Two telescoping shins of a child's artificial leg are clamped by one M4 screw. Its steel tip would dig into the plastic slide, so something must lie between them and set the clamping force, wherever the slide stands in its 75 mm of travel.

Measured from the floor of the groove in which it lies:

- Groove: 7 mm wide, 83 long, corner radius 3, depth 5.8.
- The slide has 0.2 mm play on each side in its bore; the two heights below hold with it centred.
- Tightened until its head seats, the screw's tip stops 2.2 mm above the floor.
- Backed off 1.5 turns, the tip is 3.25 mm above the floor, and the slide must then run free.
- Clamping force wanted: roughly 120 to 150 N, without damage to a printed wall behind the screw.

Sweat and fine sand get in. 50 a year.

The screw's end position is fixed, so thickness and softness of this strip set the force. The screw first pushes the slide across its 0.2 mm play, so when the head seats the tip is 2.4 mm above the floor. At 3 mm the strip is then squeezed 0.6 mm. It clears the backed-off tip by 0.25 mm with the slide centred, and by 0.05 mm if the slide leans toward the screw. At 3.5 mm it would still drag after 1.5 turns.

Polyurethane yields under the tip and recovers, so the slide can be clamped again at a new place. Whether the force falls within 120 to 150 N must be tested on a sample.

I mill the outline from 3 mm sheet and leave the faces untouched, so the thickness is the sheet's own. The strip is 6.6 mm wide and 82.6 long with 2.8 mm corners: 0.2 mm play all round, so it drops in flat, while the groove's ends and walls take the push when the slide is loaded. A thin film of polyurethane adhesive keeps it on the groove's floor; loose, it would come away and rub on the backed-off tip.

The part in FreeCAD (millimetres):

```python
"""Lock strip."""

import FreeCAD as App
import Part
from FreeCAD import Vector

TRAVEL = 75
LOCK_D = 4
LOCK_GROOVE_W = 7
LOCK_GROOVE_R = 3
LOCK_GROOVE_L = TRAVEL + 2 * LOCK_D
STRIP_T, STRIP_PLAY = 3, 0.2


def lock_groove(depth, play=0):
    w = LOCK_GROOVE_W - 2 * play
    l = LOCK_GROOVE_L - 2 * play
    groove = Part.makeBox(w, l, depth, Vector(-w / 2, -l / 2, 0))
    corners = [e for e in groove.Edges if abs(e.CenterOfMass.z - depth / 2) < 1e-6]
    return groove.makeFillet(LOCK_GROOVE_R - play, corners)


strip = lock_groove(STRIP_T, STRIP_PLAY)

result = strip
Part.show(result)
```
